In the floor of a camera head sits a housing by which the head turns on a fixed spindle. The head offers an 80 mm bore at least 5 mm long, below it a recess 106 mm wide and, as the floor slopes, 1.5 to 3.7 mm deep, and four M4 threads on a 92 mm circle. Taking the recess's face as zero and counting up into the head, two 30 x 42 x 7 mm thin bearings stand at 4 to 11 and 23 to 30 mm, and a 35 x 52 x 7 mm shaft seal at −4 to 3 mm. An encoder's read head stands on the upper end at 30 mm, on two M3 screws 18 mm apart, in a line that passes 31.2 mm from the axis. A push on the head loads the upper bearing with 920 N. Rain reaches the underside; 300 housings are made a year.

Two thin bearings only 19 mm apart need seats that are truly in line, so I turn the housing from 6061-T6 bar and bore both seats and the 80 mm spigot in one chucking.

The seats are 41.98 mm, a light press. Between them a shoulder 12 mm long stands 1.8 mm proud of the seats and carries the outer rings; one bearing goes in from each end. Below, the bore opens to 52 mm for the seal.

The flange is 104 mm across and 4 mm thick, so the recess takes 1.5 to 3.7 mm of it, and its screws are countersunk. An O-ring in a groove 2 to 4 mm above the flange seals the spigot within the short bore.

The spigot runs on to 30 mm. Its wide upper face gives the read head a seat square to the bearings, with two blind M3 threads. Fits and threads are masked before painting.

CAD program (build123d, mm):

```python
"""Pan bearing housing."""

from math import cos, radians, sin
from build123d import *

PITCH = {3: 0.5, 4: 0.7, 5: 0.8, 6: 1, 8: 1.25}
CLEAR = {3: 3.4, 4: 4.5, 5: 5.5, 6: 6.6, 8: 9}
THREAD_DEPTH = {3: 7, 4: 9, 8: 18}  # of blind holes
SUNK_HEAD = 2.24  # ISO 10642, in diameters
SLIP = 0.03  # play of a spigot or hub, taken off the shaft
TIGHT = 0.02  # a bearing's seat in aluminium is so much smaller than its ring: N7
GROOVE = (2, 1.15)


def pairs(xs, ys):
    return [(x, y) for x in xs for y in ys]


def circle_of(diameter, count, start=0):
    return [(diameter / 2 * cos(radians(start + 360 * k / count)), diameter / 2 * sin(radians(start + 360 * k / count))) for k in range(count)]


AXLE_SEAL = (35, 52, 7)
SPIGOT_D = 80
FLANGE_D = 104
FLANGE_T = 4
FLANGE_PCD = 92
FLANGE_SCREWS = circle_of(FLANGE_PCD, 4, 45)
SPIGOT_GROOVE_AT = 2
PAN_HOUSING = 30
PAN_BEARINGS_AT = (4, 23)
THIN_BEARING = (30, 42, 7)
ENCODER_RING, READER_GAP = (30, 46, 6), 0.2  # the reader is set to a gauge in the bearing, and reads across 0.35 at most
READER_FACE = ENCODER_RING[1] / 2 + READER_GAP
READER_HOLES = pairs((READER_FACE + 8,), (-9, 9))
DOWN = (Align.CENTER, Align.CENTER, Align.MAX)
CUT = Mode.SUBTRACT


def at(origin, z=(0, 0, 1), x=None):
    return Location(Plane(origin, x_dir=x, z_dir=z))


def spots(place, points):
    return [place * Pos(*point) for point in points]


def outline(*points, plane=Plane.XY):
    """A polygon; a third number at a corner is a chamfer, or a radius if it is negative."""
    with BuildSketch() as sketch:
        with BuildLine():
            Polyline(*[p[:2] for p in points], close=True)
        make_face()
        for x, y, size in (p for p in points if len(p) == 3):
            corner = sketch.vertices().sort_by_distance((x, y, 0))[0]
            chamfer(corner, size) if size > 0 else fillet(corner, -size)
    face = sketch.sketch.face()
    return plane * (face if face.normal_at().Z > 0 else -face)


def half_section(*points):
    """Radius and height of a turned piece's corners."""
    return outline(*points, plane=Plane.XZ)


def holes(places, diameter, depth=None):
    """Plain holes down from each place; a tapped through hole is drawn at the thread's diameter."""
    with Locations(*places):
        Cylinder(diameter / 2, depth or 1000, align=DOWN if depth else Align.CENTER, mode=CUT)


def tapped(places, d, depth=None):
    """Blind tapped holes, drilled three pitches deeper than the thread."""
    depth = depth or THREAD_DEPTH[d]
    holes(places, d, depth)
    holes(places, round(d - PITCH[d], 1), depth + 3 * PITCH[d])


def countersunk(places, d, depth):
    """Clearance holes for ISO 10642 heads."""
    holes(places, CLEAR[d], depth)
    with Locations(*places):
        Cone(d / 2, SUNK_HEAD * d / 2, (SUNK_HEAD - 1) * d / 2, align=DOWN, mode=CUT)


def top(z):
    return Pos(0, 0, z)


def underside(z):
    """A face that looks down; points on it keep their x and turn their y round."""
    return at((0, 0, z), (0, 0, -1), (1, 0, 0))


def bearing_housing(length, bore, grooved):
    spigot, floor, far = (SPIGOT_D - SLIP) / 2, SPIGOT_D / 2 - GROOVE[1], SPIGOT_GROOVE_AT + GROOVE[0]
    groove = [(spigot, SPIGOT_GROOVE_AT), (floor, SPIGOT_GROOVE_AT), (floor, far), (spigot, far)] * grooved
    with BuildPart() as housing:
        revolve(half_section((FLANGE_D / 2, -FLANGE_T, 0.5), (FLANGE_D / 2, 0), (spigot, 0), *groove, (spigot, length, 1), *bore), Axis.Z)
        countersunk(spots(underside(-FLANGE_T), FLANGE_SCREWS), 4, FLANGE_T)
        tapped(spots(top(length), READER_HOLES), 3)
    return housing.part


grooved = True

seat, seal, (lower, upper) = (THIN_BEARING[1] - TIGHT) / 2, AXLE_SEAL[1] / 2, PAN_BEARINGS_AT
shoulder = lower + THIN_BEARING[2]

result = bearing_housing(PAN_HOUSING, [(seat, PAN_HOUSING, 0.5), (seat, upper), (seat - 1.8, upper), (seat - 1.8, shoulder), (seat, shoulder), (seat, lower - 1, 0.5), (seal, lower - 1), (seal, -FLANGE_T, 0.5)], grooved)
```
